On a MIG torch, the gas nozzle must be held firmly but stay electrically apart from the neck and from the live tip holder that runs through its middle. This piece joins them.

From the front face of the neck's brass seat:
- Seat: 22 mm outside, M18 × 1 inside thread, 9.5 mm deep
- Nozzle: 21 mm outside, M18 × 1 inside thread, 14 mm deep; at least 1.5 mm of insulation between nozzle and seat
- Tip holder: 10 mm diameter, straight through; its 14 mm collar ends 8 mm behind the seat's face
- Ceramic spatter guard: 9 mm long, kept by a lip in the nozzle 23.2 mm ahead; this piece must back it
- Arc voltage about 28 V at 280 A; radiant heat and spatter; the nozzle is unscrewed often
- No spatter may reach the seat
- 600 a year, plus spares

Heat rules out common thermoplastics, and the nozzle's frequent removal rules out brittle ceramic threads. Glass-cloth phenolic laminate insulates, stands heat and takes a thread. It is turned and drilled from rod. Its temperature in long welds is still to be tested.

Both ends carry M18 × 1. Between them a 21 mm collar, 2 mm wide, keeps nozzle and seat apart and gives each a shoulder to tighten against. A 1.5 mm relief beside each shoulder lets the threads run out, and 3.2 mm of wall remains there.

The bore is 10.2 mm, so it closes round the tip holder with 0.1 mm to spare and keeps spatter out of the seat. The rear end stops 7.5 mm behind the seat's face, just clear of the holder's collar. The front end reaches 14 mm ahead, where it backs the 9 mm guard with 0.2 mm of play.

The model, in CadQuery:

```python
"""Nozzle insulator. The seat's front face lies at z = 12, and the nozzle is toward +z."""

import cadquery as cq

NECK_D = 18

RELIEF = 1.5


def thread_relief(thread, shoulder):
    """The groove under a shoulder into which an outside thread runs out."""
    return (
        cq.Workplane("XY", origin=(0, 0, shoulder - RELIEF))
        .circle((thread[0] + 1) / 2)
        .circle((thread[0] - 1.4 * thread[1]) / 2)
        .extrude(RELIEF)
    )


SEAT_END = 12
NOZZLE_FROM = 14
NOZZLE_THREAD = (NECK_D, 1)
INSULATOR_FROM = 4.5
INSULATOR_END = 26
INSULATOR_BORE = 10.2
NOZZLE_INSULATOR = [
    (INSULATOR_BORE, INSULATOR_FROM),
    (NECK_D - 1.4, INSULATOR_FROM),
    (NECK_D, INSULATOR_FROM + 0.7),
    (NECK_D, SEAT_END),
    (21, SEAT_END),
    (21, NOZZLE_FROM),
    (NECK_D, NOZZLE_FROM),
    (NECK_D, INSULATOR_END - 0.7),
    (NECK_D - 1.4, INSULATOR_END),
    (INSULATOR_BORE, INSULATOR_END),
]

insulator = (
    cq.Workplane("XZ")
    .polyline([(d / 2, z) for d, z in NOZZLE_INSULATOR])
    .close()
    .revolve(360, (0, 0, 0), (0, 1, 0))
)
for shoulder in (SEAT_END, NOZZLE_FROM + RELIEF):
    insulator = insulator.cut(thread_relief(NOZZLE_THREAD, shoulder))

result = insulator
```
